Inside a derailleur's torsion spring, something must keep the coil centred on the 3.96 mm rivet that runs through it. Along the rivet there are 14.4 mm between the face of a swinging link and a fixed steel ear; the coil is 9.8 mm inside and shrinks to about 9.6 mm as it is wound through 45°. The load is only the coil's side thrust, in wet and gritty conditions without oil, and 100,000 are wanted each year.

Without a sleeve the coil could drop almost 3 mm off the rivet's centre, and wire would rub on steel. Acetal slides dry on both and does not rust, and at this volume it is moulded.

I make the outside 8.6 mm, which leaves 0.5 mm all round even when the coil is fully wound, so the spring is guided but never grips. The bore is 4.2 mm at its tight end, loose on the rivet. Length is 14.0 mm, 0.2 mm short of the space at each end, so the sleeve cannot clamp the link. Bore and outside both taper by 0.6° in the same sense, which lets the part leave its core and cavity and keeps the wall an even 2 mm or so. One outer edge is rounded.

CAD program (OpenSCAD, mm):

```openscad
// Spring sleeve.

$fn = 96;

EAR_PLAY = 0.2;
BUSH_L = 4;
T = 1.2;
EAR_FRONT = 4.5;
LOWER_EAR_REAR = 25.5;
LINK_FRONT = EAR_FRONT + T + EAR_PLAY;
SPRING_SEAT_Y = LINK_FRONT + BUSH_L;
SLEEVE_OD = 8.6;
SLEEVE_ID = 4.2;
SLEEVE_L = LOWER_EAR_REAR - T - SPRING_SEAT_Y - 2 * EAR_PLAY;
SLEEVE_DRAFT = 0.6;
SLEEVE_TAPER = SLEEVE_L * tan(SLEEVE_DRAFT);
SLEEVE_FILLET = 0.3;

// Centre of the fillet, tangent to the drafted outside and the top face
fillet_z = SLEEVE_L - SLEEVE_FILLET;
fillet_x = SLEEVE_OD / 2 - fillet_z * tan(SLEEVE_DRAFT) - SLEEVE_FILLET / cos(SLEEVE_DRAFT);
fillet_steps = 24;

corners = [
    [SLEEVE_ID / 2 + SLEEVE_TAPER, 0],
    [SLEEVE_OD / 2, 0],
    for (i = [0 : fillet_steps])
        let (a = SLEEVE_DRAFT + (90 - SLEEVE_DRAFT) * i / fillet_steps)
        [fillet_x + SLEEVE_FILLET * cos(a), fillet_z + SLEEVE_FILLET * sin(a)],
    [SLEEVE_ID / 2, SLEEVE_L],
];

rotate_extrude()
    polygon(corners);
```
